This seal lies between a vacuum oven's steel chamber and the flat glass pane in its door. Sizes are in mm from the lip's front face and the chamber's axis.

- Lip: a flat land 7 wide, from 114.3 to 121.3 out on all four sides, inner corners of radius 5. The outer 4 is a bar only 3.6 deep, with a free step behind it.
- Pane: stands 4.4 from the lip when latched, pressed by 160 N of springs. It can float 2 closer, but the rubber must stop it sooner.
- Full vacuum presses the pane with 5.6 kN.
- Shelf: 222 wide and 20 high. It slides out over the lower lip on two feet, 97 to 111 either side of the middle, which must not touch rubber.
- Room: the cabinet's front is 7 behind the lip. Screw heads on it begin 124 out and stand 3.1 proud.

The lip reaches 150 to 170 °C, with traces of solvent vapour. Users pull the seal off by hand for cleaning and fit it without grease. 600 a year.

The seal has two tasks: to close under light springs, then to carry 5.6 kN. A soft wing, 1.2 mm thick, stands 1.3 mm above the bead and meets the pane first. It leans outward, so once the pump starts the outside air presses it against the glass. The bead, 6 mm wide and 4.5 mm high over the middle of the land, then takes 5,600/942 = 6 N per mm. I expect 0.8 mm of squeeze, 18%, to be tested.

A channel grips the land by 0.3 mm on each side, and a hook catches behind the 3.6 mm bar. That holds the seal without glue, yet it pulls off by hand. The legs are 6 mm deep and stay 1 mm clear of the cabinet.

At the two lower corners the inner leg is cut away, with 4 mm to spare beside the shelf's feet. The rubber there ends 0.7 mm below the steel, so the feet slide on metal.

FKM stands the heat and passes far less gas than silicone. This section, with closed corners, has to be moulded.

The model, in FreeCAD:

```python
"""Gasket. A channel that hooks behind the chamber's rim (z = 0). Its soft wing follows the pane and makes the first seal; the bead, over the middle of the land, bears the air's load."""

import math

import FreeCAD as App
import Part
from FreeCAD import Vector

SIDES = (-1, 1)
OPENING = 228.6
WALL, CHAMBER_R = 3, 5
HALF_IN, HALF_OUT = OPENING / 2, OPENING / 2 + WALL
RIM_W = 4
RIM_L = 3.6
RIM_OUT = HALF_OUT + RIM_W
SHELF_W = 222
SHELF_H = 20
SHELF_FOOT = 14
GASKET_IN, GASKET_OUT, GASKET_BEAD_R = 112, 123.5, 3
GASKET_WEB, GASKET_LEG, GASKET_GRIP, GASKET_HOOK, GASKET_ROOT_R = 1.5, 6, 0.3, 1.5, 0.5
WING_L, WING_T, WING_RISE = 7.8, 1.2, 28  # stands 1.3 proud of the bead, and 40 N fold it flat
SHELF_ROOM, GASKET_SILL = 4, 0.7  # where the shelf's legs pass, the rubber ends below the steel

Z = Vector(0, 0, 1)
straight = HALF_IN - CHAMBER_R  # half the length of a side between its corners


def chamber_outline(half):
    """A square whose corners are concentric with the chamber's."""
    square = Part.makePlane(2 * straight, 2 * straight, Vector(-straight, -straight, 0))
    return square.makeOffset2D(half - straight)


def line(start, end):
    return Part.LineSegment(start, end).toShape()


def arc(centre, start, end):
    """The shorter arc from start to end."""
    middle = (start - centre) + (end - centre)
    middle.normalize()
    return Part.Arc(start, centre + middle * (start - centre).Length, end).toShape()


heel, inner, outer, hook = -GASKET_LEG, HALF_IN + GASKET_GRIP, RIM_OUT - GASKET_GRIP, RIM_OUT - GASKET_HOOK

# The bead and the wing
bead = Vector((HALF_IN + RIM_OUT) / 2, 0, GASKET_WEB)
rise = math.radians(WING_RISE)
along = Vector(math.cos(rise), 0, math.sin(rise))
up = Vector(-math.sin(rise), 0, math.cos(rise))
tip = bead + along * WING_L
half_t = WING_T / 2

# Centres of the root fillets, and where they touch the bead
reach = GASKET_BEAD_R + GASKET_ROOT_R
web_run = math.sqrt(reach**2 - GASKET_ROOT_R**2)
wing_run = math.sqrt(reach**2 - (half_t + GASKET_ROOT_R)**2)
web_in = bead + Vector(-web_run, 0, GASKET_ROOT_R)
web_out = bead + Vector(web_run, 0, GASKET_ROOT_R)
wing_under = bead + along * wing_run - up * (half_t + GASKET_ROOT_R)
wing_over = bead + along * wing_run + up * (half_t + GASKET_ROOT_R)
touch_in, touch_out, touch_under, touch_over = [
    bead + (root - bead) * (GASKET_BEAD_R / reach) for root in (web_in, web_out, wing_under, wing_over)
]

shoulder = GASKET_WEB - GASKET_WEB  # the web's outer corners are rounded over its full thickness
channel = Part.makePolygon([Vector(x, 0, z) for x, z in (
    (GASKET_IN, shoulder), (GASKET_IN, heel), (inner, heel), (inner, 0), (outer, 0), (outer, -RIM_L),
    (hook, -RIM_L), (hook, -RIM_L - 1), (outer, heel), (GASKET_OUT, heel), (GASKET_OUT, shoulder),
)])
top_in = Vector(GASKET_IN + GASKET_WEB, 0, GASKET_WEB)
top_out = Vector(GASKET_OUT - GASKET_WEB, 0, GASKET_WEB)
drop = Vector(0, 0, GASKET_ROOT_R)
section = Part.Face(Part.Wire(channel.Edges + [
    arc(Vector(top_out.x, 0, shoulder), Vector(GASKET_OUT, 0, shoulder), top_out),
    line(top_out, web_out - drop),
    arc(web_out, web_out - drop, touch_out),
    arc(bead, touch_out, touch_under),
    arc(wing_under, touch_under, wing_under + up * GASKET_ROOT_R),
    line(wing_under + up * GASKET_ROOT_R, tip - up * half_t),
    Part.Arc(tip - up * half_t, tip + along * half_t, tip + up * half_t).toShape(),
    line(tip + up * half_t, wing_over - up * GASKET_ROOT_R),
    arc(wing_over, wing_over - up * GASKET_ROOT_R, touch_over),
    arc(bead, touch_over, touch_in),
    arc(web_in, touch_in, web_in - drop),
    line(web_in - drop, top_in),
    arc(Vector(top_in.x, 0, shoulder), top_in, Vector(GASKET_IN, 0, shoulder)),
]))

# Four sides and four corners
side = section.translated(Vector(0, -straight, 0)).extrude(Vector(0, 2 * straight, 0))
corner = section.translated(Vector(0, straight, 0)).revolve(Vector(straight, straight, 0), Z, 90)
pieces = [piece.rotated(Vector(0, 0, 0), Z, 90 * turn) for turn in range(4) for piece in (side, corner)]
gasket = pieces[0].multiFuse(pieces[1:]).removeSplitter()

# Room for the shelf's legs
sill = chamber_outline(HALF_IN + GASKET_SILL).translated(Vector(0, 0, -GASKET_LEG)).extrude(Vector(0, 0, 2 * GASKET_LEG))
room_x, room_y = SHELF_FOOT + SHELF_ROOM, SHELF_H + SHELF_ROOM
for s in SIDES:
    room = Part.makeBox(2 * room_x, 2 * room_y, 2 * GASKET_LEG,
                        Vector(s * SHELF_W / 2 - room_x, -HALF_IN - room_y, -GASKET_LEG))
    gasket = gasket.cut(room.common(sill))

result = gasket.removeSplitter()
Part.show(result)
```
